Two opposite corners of a mobile robot, front left and rear right, need a cover over a safety scanner, 1000 a year. Measure from the corner's upright axis and the ground. The cover fills 214 to 283 mm; below it the scanner's view must stay free. Hatch faces lie 45 mm out and end 208 mm along the robot's side and 146 mm along its end. M5 screws enter these planes at 201 and 139 mm along, 243 and 272 mm up. The scanner's 74 mm neck stands 9 mm out in both directions, and its body, above 222 mm, reaches 65 mm from the axis; the cover must come off outward without moving it. Both faces carry a 31 x 56 mm lamp, 89 mm along and 250 mm up; the side also has a 58 mm square stop-button cup at 146 mm. On each face a 20 x 12 mm range sensor, 52 mm along, looks 35° down at the floor.

The shape is curved, full of openings and needed 1000 times a year, which suits injection moulding in ABS, with a 3.5 mm wall.

A 70 mm outer radius leaves 66.5 mm inside, just enough for the scanner's body. The faces lean out by 0.6° towards the open top, so the core can leave. At each end the wall steps back to the hatch's plane and forms a flange for two screws in 5.8 mm holes.

The floor closes the cover above the scanner's view. An 80 mm slot, open towards the robot, gives the neck 3 mm all round and lets the cover slide off outward along the diagonal. Small windows in the floor let the range sensors see down; two sloping ribs beside each window set the 35° and give a face for bonding.

The lamp and cup windows are 0.6 mm larger than their parts.

CAD program (FreeCAD, mm):

```python
"""Scanner shield."""

import math
import FreeCAD as App
import Part
from FreeCAD import Vector

CLEAR = {3: 3.4, 4: 4.5, 5: 5.5, 6: 6.6, 8: 9, 10: 11}  # clearance holes by thread
CORNER_X, CORNER_Y = 365, 580  # centre of all corner radii
COVER_R, COVER_WALL, COVER_DRAFT = 70, 3.5, 0.6
FACE = 45  # the hatches' face
SLOT_DEPTH = 38
SLOT_HIGH = 214
WAIST_CHAMFER = 72
WAIST = FACE - SLOT_DEPTH
COVER_TOP = 283
END_HALF, SIDE_HALF, SEAM = 219, 372, 1  # half lengths of the hatches
COVER_FLANGE, COVER_RETURN, COVER_SCREW = 13, 14, 7  # the screw is measured from the hatch's edge
SHIELD_SCREW_Z = (243, 272)
LAMP_AT, LAMP_Z, LAMP_W, LAMP_H, LAMP_R = -89, 250, 31, 56, 6
SENSOR, SENSOR_AT, SENSOR_IN, SENSOR_Z, SENSOR_DIP = (20, 12, 5), -52, 26, 223, 35  # the range sensors look down at the floor, under the scanners' plane
SENSOR_WINDOW, SENSOR_RIB = (14, 4.5, 29), 2.6  # the opening in the shield's floor: width, and both ends inward from its face
STOP_AT = -146
STOP_CUP = 58
SCANNER_OUT = 9
SCANNER_R = 52
SCANNER_NECK = 74


def lean(height, degrees=COVER_DRAFT):
    return height * math.tan(math.radians(degrees))


def shifted(points, by):
    """An open polyline moved to its right, with mitred corners."""
    points = [Vector(x, y, 0) for x, y in points]
    ways = [(b - a).normalize() for a, b in zip(points, points[1:])]
    rights = [Vector(w.y, -w.x, 0) for w in ways]
    corners = [p + (m + n) * (by / (1 + m.dot(n))) for p, m, n in zip(points, rights[:1] + rights, rights + rights[-1:])]
    return [(c.x, c.y) for c in corners]


def outline(z, *corners):
    """A closed outline at height z through corners (x, y) or (x, y, radius)."""
    points = [Vector(c[0], c[1], z) for c in corners]
    runs = []
    for i, (p, c) in enumerate(zip(points, corners)):
        if len(c) == 3:
            a = (points[i - 1] - p).normalize()
            b = (points[(i + 1) % len(points)] - p).normalize()
            half = a.getAngle(b) / 2
            tangent = c[2] / math.tan(half)
            middle = (a + b).normalize() * (c[2] / math.sin(half) - c[2])
            runs.append((p + a * tangent, p + middle, p + b * tangent))
        else:
            runs.append((p,))
    edges = []
    for run, following in zip(runs, runs[1:] + runs[:1]):
        if len(run) == 3:
            edges.append(Part.Arc(*run).toShape())
        edges.append(Part.LineSegment(run[-1], following[0]).toShape())
    return Part.Wire(edges)


def rectangle(width, height, centre, radius=None):
    """A rectangle's outline about its centre, with rounded corners if a radius is given."""
    x, y = width / 2, height / 2
    end = () if radius is None else (radius,)
    return outline(centre.z, *[(centre.x + i * x, centre.y + j * y) + end for i, j in ((-1, -1), (1, -1), (1, 1), (-1, 1))])


EDGE_X, EDGE_Y = END_HALF + SEAM - CORNER_X, SIDE_HALF + SEAM - CORNER_Y


def corner_plan(z, out=0.0, reach=0.0):
    """The plan of a corner cover at height z: moved outward, and run on past its two edges."""
    r, x0, y0 = COVER_R, EDGE_X + COVER_FLANGE, EDGE_Y + COVER_FLANGE
    line = shifted([(FACE, EDGE_Y - reach), (FACE, y0), (r, y0 + COVER_RETURN), (r, r), (x0 + COVER_RETURN, r), (x0, FACE), (EDGE_X - reach, FACE)], out)
    return outline(z, *line[:2], (*line[2], 6 + out), (*line[3], r + out), (*line[4], 6 + out), *line[5:], (EDGE_X - reach, EDGE_Y - reach))


def waist_plan(z, out=0.0, reach=0.0):
    line = shifted([(WAIST, EDGE_Y - reach), (WAIST, WAIST - WAIST_CHAMFER), (WAIST - WAIST_CHAMFER, WAIST), (EDGE_X - reach, WAIST)], out)
    return outline(z, line[0], (*line[1], 10 + out), (*line[2], 10 + out), line[3], (EDGE_X - reach, EDGE_Y - reach))


def shield_face(side, along):
    """The shield's drafted outer face at lamp height, on the robot's side or on its end."""
    out, tip = COVER_R + lean(LAMP_Z - SLOT_HIGH), -lean(1)
    if side:
        return App.Placement(Vector(out, along, LAMP_Z), App.Rotation(Vector(0, 1, 0), Vector(0, 0, 1), Vector(1, 0, tip), "ZXY"))
    return App.Placement(Vector(along, out, LAMP_Z), App.Rotation(Vector(-1, 0, 0), Vector(0, 0, 1), Vector(0, 1, tip), "ZXY"))


def shield_window(side, along, width, height, radius):
    profile = Part.Face(rectangle(width, height, Vector(0, 0, -2 * COVER_WALL), radius))
    return profile.extrude(Vector(0, 0, COVER_R / 2)).transformed(shield_face(side, along).toMatrix())


def shield_openings():
    """What is cut out of a shield's side and end: the lamp's window, the screw holes, and on the side the stop button's window."""
    cuts = [shield_window(side, LAMP_AT, LAMP_W + 0.6, LAMP_H + 0.6, LAMP_R) for side in (True, False)]
    cuts.append(shield_window(True, STOP_AT, STOP_CUP + 0.6, STOP_CUP + 0.6, 5))
    radius, length = (CLEAR[5] + 0.3) / 2, COVER_R + 6
    for z in SHIELD_SCREW_Z:
        cuts.append(Part.makeCylinder(radius, length, Vector(FACE - 6, EDGE_Y - SEAM + COVER_SCREW, z), Vector(1, 0, 0)))
        cuts.append(Part.makeCylinder(radius, length, Vector(EDGE_X - SEAM + COVER_SCREW, FACE - 6, z), Vector(0, 1, 0)))
    return cuts


def shield_body():
    draft = lean(COVER_TOP - SLOT_HIGH)
    return Part.makeLoft([corner_plan(SLOT_HIGH, reach=-draft), corner_plan(COVER_TOP, draft)], True, True)


def shield_room():
    return Part.makeLoft([corner_plan(z, lean(z - SLOT_HIGH) - COVER_WALL, 10) for z in (SLOT_HIGH + COVER_WALL, COVER_TOP + 1)], True, True)


SENSOR_SEATS = [
    App.Placement(Vector(COVER_R, SENSOR_AT, 0), App.Rotation(Vector(0, 0, 1), -90)),
    App.Placement(Vector(SENSOR_AT, COVER_R, 0), App.Rotation()),
]  # under the shield's side and its end, with y outward
SENSOR_FACE = App.Placement(Vector(0, -SENSOR_IN, SENSOR_Z), App.Rotation(Vector(1, 0, 0), -90 - SENSOR_DIP))


def sensor_ribs():
    """Two ribs beside the opening, on whose slopes the range sensor is bonded."""
    floor, length = SLOT_HIGH + COVER_WALL - 1, SENSOR_WINDOW[2]
    below_slope = Part.makeBox(100, 100, 100, Vector(-50, -50, 0)).transformed(SENSOR_FACE.toMatrix())
    inset = lean(SENSOR[1], 1)
    ribs = []
    for side in (-1, 1):
        x, y = side * (SENSOR_WINDOW[0] + SENSOR_RIB + 0.6) / 2, -2 - length / 2
        rib = Part.makeLoft([
            rectangle(SENSOR_RIB, length, Vector(x, y, floor)),
            rectangle(SENSOR_RIB - 2 * inset, length - 2 * inset, Vector(x, y, floor + SENSOR[1])),
        ], True, True)
        ribs.append(rib.common(below_slope))
    return ribs


def sensor_opening():
    width, near, far = SENSOR_WINDOW
    y, grow = -(near + far) / 2, lean(COVER_WALL, 2)
    return Part.makeLoft([
        rectangle(width, far - near, Vector(0, y, SLOT_HIGH), 2),
        rectangle(width + 2 * grow, far - near + 2 * grow, Vector(0, y, SLOT_HIGH + COVER_WALL), 2 + grow),
    ], True, True)


def make_corner_shield():
    shield = shield_body().cut(shield_room())
    shield = shield.cut(Part.makeLoft([waist_plan(SLOT_HIGH - 1, -COVER_WALL - 1, 10), waist_plan(SLOT_HIGH + COVER_WALL + 1, -COVER_WALL - 0.7, 10)], True, True))
    for opening in shield_openings():
        shield = shield.cut(opening)
    for seat in SENSOR_SEATS:
        shield = shield.cut(sensor_opening().transformed(seat.toMatrix()))
    ribs = [rib.transformed(seat.toMatrix()) for seat in SENSOR_SEATS for rib in sensor_ribs()]
    return shield.multiFuse(ribs).removeSplitter()


def neck_slot(z, grow=0.0):
    """The outline of the slot for the scanner's neck at height z."""
    radius = (SCANNER_NECK + 6) / 2 + grow
    outer = Vector(SCANNER_OUT, SCANNER_OUT, z)
    inner = Vector(-SCANNER_R - SCANNER_OUT, -SCANNER_R - SCANNER_OUT, z)
    tip = Vector(1, 1, 0).normalize() * radius
    side = Vector(1, -1, 0).normalize() * radius
    return Part.Wire([
        Part.Arc(outer + side, outer + tip, outer - side).toShape(),
        Part.LineSegment(outer - side, inner - side).toShape(),
        Part.Arc(inner - side, inner - tip, inner + side).toShape(),
        Part.LineSegment(inner + side, outer + side).toShape(),
    ])


shield = make_corner_shield()
# the floor slides in round the scanner's neck
height = COVER_WALL + 2
shield = shield.cut(Part.makeLoft([neck_slot(SLOT_HIGH - 1), neck_slot(SLOT_HIGH - 1 + height, lean(height, 3))], True, True))

result = shield.mirror(Vector(0, 0, 0), Vector(1, 0, 0))
Part.show(result)
```
